- Under a washing cabinet's floor, this part stops the closing front panel and gives its latch something to grip.
- Datum: z = 0 on the floor's underside, y = 0 at the cabinet's front corners, x = 0 at the latch.
- The shut panel's top edge ends at y = 19, between z = -3 and -4.
- The latch cam turns about an axis at z = -23, with its gripping face at y = 20.5. It is 16 mm wide and reaches 19 mm from the axis: up to z = -4 when locked, and sideways when open, where its top is at z = -15. A chamfer of 0.8 mm round its gripping face leads it behind a wall.
- A weld seam in the floor at y = 38 must stay free.
- A hand may pull on the locked panel with 60 N.
- Occasional drips of cleaner.
- 3,000 a year.

Panel and cam leave a slot 1.5 mm wide between them, and a single wall in that slot does both jobs. The panel's edge stops on its front, and the cam grips its back.

I fold the keeper as an angle from 1.5 mm DC01 and weld it to the floor. The wall hangs down 11 mm. The locked cam overlaps it by 7 mm, and the open cam passes 4 mm below. The bend ends 1 mm above the locked cam's tip, so the cam meets only flat sheet.

The bare wall fills the slot without play, and keeper and panel are painted against the drips. With some 0.1 mm of paint on both faces of the wall and on the panel's edge, the slot is about 0.3 mm too narrow. The cam's chamfer of 0.8 mm takes that up as it turns, and draws the panel tight.

The base points to the rear, as the panel's edge needs the space in front. It is 16 mm deep and ends 3 mm before the weld seam.

A length of 60 mm covers the cam's swing of 19 mm to either side. If only the cam's width of 16 mm resists the pull, the bend sees 60 x 10 / 6 = 100 MPa, which DC01 bears without a lasting bend.

CAD program (CadQuery, mm):

```python
"""Latch keeper, drawn upside down: z points down from the floor's underside, and y = 0 is the wall's front, at the brief's y = 19."""

import cadquery as cq

FRAME_SHEET = 1.5  # sheet thickness
KEEPER_L, KEEPER_H, KEEPER_W = 60, 11, 16

length = KEEPER_L
base = KEEPER_W
height = KEEPER_H
t = FRAME_SHEET

angle = (
    cq.Workplane("YZ")
    .moveTo(base, 0)
    .lineTo(2 * t, 0)
    .tangentArcPoint((0, 2 * t), relative=False)
    .lineTo(0, height)
    .lineTo(t, height)
    .lineTo(t, 2 * t)
    .tangentArcPoint((2 * t, t), relative=False)
    .lineTo(base, t)
    .close()
    .extrude(length / 2, both=True)
)

result = angle
```
